- Light horizontal members are needed for a yarn spool frame that rides on a robot.
- The frame has four posts, 20 x 20 mm, with a 6.2 mm slot in each side. They stand on a 320 mm square, centre to centre, so facing sides are 300 mm apart.
- One ring of members is centred 1,270 mm above the floor and one at 1,520 mm. The upper ring must end level with the post tops at 1,530 mm.
- Yarn eyes, a tensioner and a crossbar are fixed on top of some members with M4 screws, at places found during set-up.
- Loads: 10 N of yarn pull, and about 100 N on the whole frame at an end stop.
- 16 a year.

Fittings must go on top at places not known beforehand, which calls for a slot along the whole length. The loads are small, so the smallest common slotted profile will do: 20 x 20 mm in 6063.

Its size matches the posts. Centred at 1,520 mm, its top comes level with them at 1,530 mm, and its slots line up with theirs for bought corner brackets. A slot in all four sides means that one piece serves every side of the frame, at both heights and any way up.

Each bar is sawn square to 300 mm, the distance between the posts. One saw stop gives all eight bars the same length, so facing sides of the frame are equal. Equal sides can still lean into a rhombus: the square ends, pushed up against the posts, set the right angles, and the brackets are tightened once both diagonals measure the same. No holes are drilled.

The part in FreeCAD (millimetres):

```python
"""Frame bar. It lies level in the frame, but is drawn upright, with its lower end at z = 0."""

import FreeCAD as App
import Part
from FreeCAD import Vector

SMALL_CELL = 20
CREEL_BAR = 300
Z = Vector(0, 0, 1)

cell = SMALL_CELL
length = CREEL_BAR
s = dict(mouth=6.2, lip=1.6, room=10.6, upright=3.7, floor=5.8, depth=6.1, core=4.2, corner=1.5)


def slot(turn):
    half = [(s["mouth"] / 2, -1), (s["mouth"] / 2, s["lip"]), (s["room"] / 2, s["lip"]), (s["room"] / 2, s["upright"]), (s["floor"] / 2, s["depth"])]
    outline = half + [(-u, v) for u, v in reversed(half)]
    points = [Vector(u, v - cell / 2, 0) for u, v in outline]
    face = Part.Face(Part.makePolygon(points + points[:1]))
    return face.extrude(Z * length).rotated(Vector(0, 0, 0), Z, turn)


bar = Part.makeBox(cell, cell, length, Vector(-cell / 2, -cell / 2, 0))
bar = bar.makeFillet(s["corner"], [e for e in bar.Edges if abs(e.Length - length) < 1e-6])

core = Part.makeCylinder(s["core"] / 2, length)
result = bar.cut([slot(turn) for turn in (0, 90, 180, 270)] + [core])
Part.show(result)
```
